The rear gantry of a field machine hangs on two short horizontal stubs. Design what joins each stub's end to its gantry post.

The stub is 38.1 mm square steel tube and meets the post's front face at a right angle. Its axis is the datum. The post is a tube 38.1 mm wide with 2.1 mm walls, and has 9 mm holes up the middle of its front wall every 50 mm, including 50 mm above and 50 mm below the axis. Behind them the rear wall has 13 mm holes for sleeves, on which M8 bolts bear, so that they clamp the front wall alone and don't crush the post. The gantry must come off with spanners, and growers must be able to refit it one hole higher or lower.

Each joint carries 500 N downward, bumps included, acting 60 mm behind the post's front face. Planting pushes up with 300 N. The front of the post is free for 140 mm above and below the axis.

It gets wet and muddy. Two a machine, 120 a year.

The load makes 30 N m at the joint. Two M8 bolts in the post's own holes, 100 mm apart, take it as 300 N each, so I use a plain flange plate welded across the stub's end.

It is laser-cut from 6.35 mm S235, 48 mm wide and 140 mm high. The 9 mm holes lie 50 mm above and below the stub's axis. That leaves 31 mm between a bolt's centre and the stub's wall, enough for a socket on the nut. Bending there is 300 N x 31 mm, or 9.3 N m, which gives 29 MPa in the plate.

The plate stands 5 mm past the post and the stub on each side, so there is a ledge for the stub's weld. Since the holes match the post's 50 mm pitch, moving the gantry by one hole needs no other part. The plate then reaches 50 + 70 = 120 mm along the post from where the axis was, within the 140 mm that is free. Corners are rounded to 8 mm.

The part in FreeCAD (millimetres):

```python
"""Hanger plate."""

import FreeCAD as App
import Part
from FreeCAD import Vector

T6 = 6.35
CLEAR = {5: 5.5, 6: 6.6, 8: 9, 10: 11}
BEAM_Z = 900
HANGER_BOLTS = (850, 950)

t = T6
holes = [(0, z - BEAM_Z, CLEAR[8]) for z in HANGER_BOLTS]

flat = Part.makeBox(48, t, 140, Vector(-24, -t / 2, -70))
corners = [e for e in flat.Edges if abs(e.Length - t) < 1e-6]
flat = flat.makeFillet(8, corners)

for u, v, d in holes:
    flat = flat.cut(Part.makeCylinder(d / 2, t + 2, Vector(u, -t / 2 - 1, v), Vector(0, 1, 0)))

result = flat
Part.show(result)
```
